A cap is wanted for the electronics at the rear of a robot joint, 1,200 a year, for dry rooms at IP20. Take the end face of the joint's 56 mm boss as datum and measure backward. A ledge of 53.4 mm diameter stands 1.5 mm out of it and centres the cap. The circuit board, 53 mm across and 1.6 mm thick, give or take 10%, lies on the ledge. On it stand four M2.5 threaded standoffs on a 32 mm square, which end at 8.1 mm, with 3.5 mm of thread; they alone should take the clamping. The tallest component reaches 9.4 mm. Two cable sockets side by side face outward on one side, spanning 11.8 mm to the left and 11.3 mm to the right of the centre line and reaching 8.3 mm back; their plugs must go in with the cap fitted. The cap must not exceed 56 mm in diameter or stand more than 13 mm behind the datum.

The cap is a shallow round cup, so it is turned and hollowed from 6061, then milled and anodised black.

Its 53.6 mm bore slides over the ledge with 0.1 mm all round. Four lugs inside land on the standoffs while the rim stays 0.2 mm off the boss. The screws then clamp the lugs even when the circuit board is at its thinnest.

The floor is 1.2 mm thick and its inside lies 10 mm behind the datum, 0.6 mm clear of the tallest component. The cap ends 11.2 mm back. Notches 1.9 mm deep sink the button heads and leave 1.2 mm of metal under them, so an M2.5 × 4 screw engages 2.8 mm of thread.

One window, 25 mm wide and 8.5 mm high, is cut from the open edge. The cap can therefore drop over sockets already soldered in place, at the price of an open gap round the plugs, which IP20 allows.

The model, in build123d:

```python
"""Driver cover. z = 0 is its open rim, 0.2 mm behind the boss's end face; +z runs backward, and the cable sockets lie toward +y."""

import math
from build123d import *

EDGE = 0.3  # edge break and lead-in
CLEAR = {1.6: 1.8, 2: 2.2, 2.5: 2.7, 3: 3.2}  # clearance holes, ISO 273 fine (medium for M1.6)
CORNER = 2.6
SHELL_L = 27.5
FLANGE_SPIGOT = 1.5
BOSS_D = 56
BOSS_END = 18.5
LEDGE = 1.5
BOARD_T = 1.6
BOARD_SQUARE = 32
LUG_D = 9
LUG_R = 23.8
STANDOFF_L = 5
BOARD_HOLES = [(x * BOARD_SQUARE / 2, y * BOARD_SQUARE / 2) for x, y in ((1, 1), (-1, 1), (-1, -1), (1, -1))]
COVER_L, COVER_BORE, COVER_FLOOR, COVER_EDGE, COVER_NOTCH, COVER_NOTCH_W = 11, 53.6, 1.2, 0.6, 1.9, 5.2
COVER_WINDOW_W = 25
COVER_WINDOW_L = 8.5
COVER_SCREW = 2.5
COVER_GAP = 0.2  # at the rim, so that the lugs bear on the standoffs over a board of the least thickness too
AT_FLANGE = SHELL_L - FLANGE_SPIGOT
AT_BOSS_END = AT_FLANGE + BOSS_END
AT_COVER = AT_BOSS_END + COVER_GAP
AT_BOARD = AT_BOSS_END + LEDGE
AT_BOARD_TOP = AT_BOARD + BOARD_T
COVER_LUG = AT_BOARD_TOP + STANDOFF_L - AT_COVER
COVER_PROFILE = ([(BOSS_D, 0, 0.2), (BOSS_D, COVER_L, COVER_EDGE)], [(COVER_BORE, 0, EDGE), (COVER_BORE, COVER_LUG), (0, COVER_LUG), (0, COVER_L)])


def polar(radius, angle):
    return radius * math.cos(math.radians(angle)), radius * math.sin(math.radians(angle))


def at_angles(radius, angles):
    return [polar(radius, a) for a in angles]


def bolt_circle(radius, count, start=0):
    return at_angles(radius, [start + 360 * k / count for k in range(count)])


def chamfered(profile):
    """A profile's outside and inside as (radius, z) points, with the chamfers cut."""
    outside, inside = profile
    loop = [(Vector(c[0] / 2, c[1]), c[2] if len(c) > 2 else 0) for c in outside + inside[::-1]]
    corners = []
    for k, (corner, size) in enumerate(loop):
        neighbours = (loop[k - 1][0], loop[(k + 1) % len(loop)][0])
        points = [corner + (n - corner).normalized() * size for n in neighbours] if size else [corner]
        corners.append([(p.X, p.Y) for p in points])
    return sum(corners[:len(outside)], []), sum(corners[len(outside):], [])[::-1]


def half_section(profile):
    outside, inside = chamfered(profile)
    with BuildSketch(Plane.XZ) as section:
        Polygon(*outside, *inside[::-1], align=None)
    return section.sketch


def discs(spots, diameter, z=0):
    with BuildSketch(Plane.XY.offset(z)) as holes:
        with Locations(*spots):
            Circle(diameter / 2)
    return holes.sketch


def notches(radius, count, width, z=0, start=0):
    """Screw-head pockets that run out through the rim."""
    with BuildSketch(Plane.XY.offset(z)) as pockets:
        with PolarLocations(radius + width, count, start):
            SlotCenterToCenter(2 * width, width)
    return pockets.sketch


def upright_pocket(width, low, high, corner, z=0):
    with BuildSketch(Plane.XY.offset(z)) as pocket:
        with Locations((0, (low + high) / 2)):
            RectangleRounded(width, high - low, corner)
    return pocket.sketch


def board_room(diameter, z=0):
    """A round pocket that leaves a lug at each of the board's screws."""
    with BuildSketch(Plane.XY.offset(z)) as room:
        Circle(diameter / 2)
        add(discs(bolt_circle(LUG_R, len(BOARD_HOLES), 45), LUG_D), mode=Mode.SUBTRACT)
        fillet([v for v in room.vertices() if abs(v.Y) > 1 and abs(math.hypot(v.X, v.Y) - diameter / 2) < 0.01], CORNER)
    return room.sketch


def cover_window():
    return upright_pocket(COVER_WINDOW_W, BOARD_SQUARE / 2, BOSS_D / 2 + 2 * CORNER, CORNER)


def cover_notches(z=0):
    return notches(math.hypot(*BOARD_HOLES[0]), len(BOARD_HOLES), COVER_NOTCH_W, z, 45)


with BuildPart() as cover:
    revolve(half_section(COVER_PROFILE), Axis.Z)
    extrude(board_room(COVER_BORE, COVER_LUG), COVER_L - COVER_FLOOR - COVER_LUG, mode=Mode.SUBTRACT)
    extrude(cover_window(), COVER_WINDOW_L, mode=Mode.SUBTRACT)  # for the plugs
    extrude(cover_notches(COVER_L - COVER_NOTCH), COVER_NOTCH, mode=Mode.SUBTRACT)
    extrude(discs(BOARD_HOLES, CLEAR[COVER_SCREW]), COVER_L, mode=Mode.SUBTRACT)

result = cover.part
```
